The stem holds a suction cup away from a robot's tool face, above open food. z = 0 is the tool face, and z points to the cup.

It stands on an adapter at z = 6.5, which offers a Ø16 bore 2.3 deep, a central M6 thread for a 20 mm cap screw with washer, and a 4 mm dowel at radius 12.5, standing out 5 mm at 90°. Four M6 x 10 button screws, heads Ø10.5, hold the adapter on a 50 mm circle at 60°, 150°, 240° and 330°. They must come out with the stem in place.

The cup's M8 nipple seats at z = 82. Its thread is 13 mm long, and 8 of that screws into a brass hose fitting, 11 across flats and 22 long, inside the stem. A 6 mm hose leaves the fitting and goes out sideways. Load is a 200 g pastry and light knocks. It must wipe clean. 2,000 a year.

Hardly any load, but a lot of access: that points to a plain bar with openings. I turn it from black acetal rod, Ø44, which takes cleaning and needs no coating.

A window 18 mm wide goes right through from z 14.5 to 77. Screw, fitting and hose all go in by it, and two cheeks 13 mm thick are left. The end wall is 5 mm, which leaves the nipple its 8 mm in the fitting. The root is 8 mm thick, plus the pilot's 2 mm, under the M6 screw's washer.

The hole in the end wall is 8.4 mm: the nipple's thread passes it, and so does the key for the M6 screw. At the back the window's edge is flared at 45°, so that the hose isn't drawn over a sharp corner.

The adapter's screws lie partly under the Ø44 body. Four scallops, Ø11.5 and 16 mm high, let heads and key past. A short pilot and a dowel hole locate the stem.

The part in FreeCAD (millimetres):

```python
"""Stem. One screw holds it to the adapter; its key comes through the nipple's hole. The hose comes in through the window."""

import math
import FreeCAD as App
import Part
from FreeCAD import Vector

SPIGOT_SLIP = 0.05  # a side, off the pilot
LEAD = 0.5
CLEAR = {2: 2.4, 2.5: 2.9, 3: 3.4, 4: 4.5, 5: 5.5, 6: 6.6, 8: 9}
TOOL_BOLT_AT = 25
STEM_R, STEM_H, STEM_FLANGE, STEM_FLOOR, WINDOW_W, WINDOW_TURN = 22, 82, 6.5, 5, 18, 15
STEM_ROOF = 8
STEM_PILOT_R = 8
STEM_PILOT = 2
STEM_HOLE = 8.4
WINDOW_R = 3
WINDOW_FLARE = 6  # at 45 degrees, round the back of the window, where the hose is drawn over its edge
STEM_PIN_D, STEM_PIN_AT, STEM_PIN_IN = 4, 12.5, 5
SCALLOP_D, SCALLOP_H = 11.5, 16  # over each of the adapter's screws, so that the tool comes off whole


def polar(r, angle, z=0):
    return Vector(r * math.cos(math.radians(angle)), r * math.sin(math.radians(angle)), z)


def circle_of(r, count, z=0):
    """Even places on a circle, half a step off the x axis, each with its x axis pointing outward."""
    angles = [(k + 0.5) * 360 / count for k in range(count)]
    return [App.Placement(polar(r, angle, z), App.Rotation(Vector(0, 0, 1), angle)) for angle in angles]


def profile(*corners):
    """A half section through corners (r, z)."""
    points = [Vector(r, 0, z) for r, z in corners]
    return Part.Face(Part.makePolygon(points + points[:1]))


def stem_window(x, short=0, grow=0):
    """The window's outline at x, with its top lowered by short and all its sides moved out by grow."""
    side, r = WINDOW_W / 2 + grow, WINDOW_R + grow
    low = STEM_FLANGE + STEM_ROOF - grow
    high = STEM_H - STEM_FLOOR - short + grow
    m = r * (1 - math.sqrt(0.5))  # from a side to the middle of a corner's arc

    def line(a, b):
        return Part.LineSegment(Vector(x, *a), Vector(x, *b)).toShape()

    def arc(a, b, c):
        return Part.Arc(Vector(x, *a), Vector(x, *b), Vector(x, *c)).toShape()

    return Part.Wire([
        line((-side + r, low), (side - r, low)),
        arc((side - r, low), (side - m, low + m), (side, low + r)),
        line((side, low + r), (side, high - r)),
        arc((side, high - r), (side - m, high - m), (side - r, high)),
        line((side - r, high), (-side + r, high)),
        arc((-side + r, high), (-side + m, high - m), (-side, high - r)),
        line((-side, high - r), (-side, low + r)),
        arc((-side, low + r), (-side + m, low + m), (-side + r, low)),
    ])


def scallops():
    turn = App.Placement(Vector(0, 0, 0), App.Rotation(Vector(0, 0, 1), WINDOW_TURN))
    return [turn * p for p in circle_of(TOOL_BOLT_AT, 4, STEM_FLANGE)]


pilot, end = STEM_PILOT_R - SPIGOT_SLIP, STEM_FLANGE - STEM_PILOT
stem = profile(
    (0, end),
    (pilot - LEAD, end), (pilot, end + LEAD),
    (pilot, STEM_FLANGE),
    (STEM_R - LEAD, STEM_FLANGE), (STEM_R, STEM_FLANGE + LEAD),
    (STEM_R, STEM_H - 1.5), (STEM_R - 1.5, STEM_H),
    (0, STEM_H),
).revolve(Vector(0, 0, 0), Vector(0, 0, 1), 360)

stem = stem.cut(Part.Face(stem_window(-STEM_R - 1)).extrude(Vector(2 * (STEM_R + 1), 0, 0)))
throat = Part.makeLoft([
    stem_window(WINDOW_FLARE - STEM_R, WINDOW_FLARE),
    stem_window(-STEM_R - 1, WINDOW_FLARE, WINDOW_FLARE + 1),
], True, True)
stem = stem.cut(throat)

stem = stem.cut(Part.makeCylinder(CLEAR[6] / 2, STEM_H + 1))
stem = stem.cut(Part.makeCylinder(STEM_HOLE / 2, STEM_FLOOR + 1, Vector(0, 0, STEM_H - STEM_FLOOR)))
stem = stem.cut(Part.makeCylinder(STEM_PIN_D / 2 + 0.05, STEM_PIN_IN + 0.5, Vector(0, STEM_PIN_AT, STEM_FLANGE)))
for p in scallops():
    stem = stem.cut(Part.makeCylinder(SCALLOP_D / 2, SCALLOP_H).transformed(p.toMatrix()))

result = stem.removeSplitter()
Part.show(result)
```
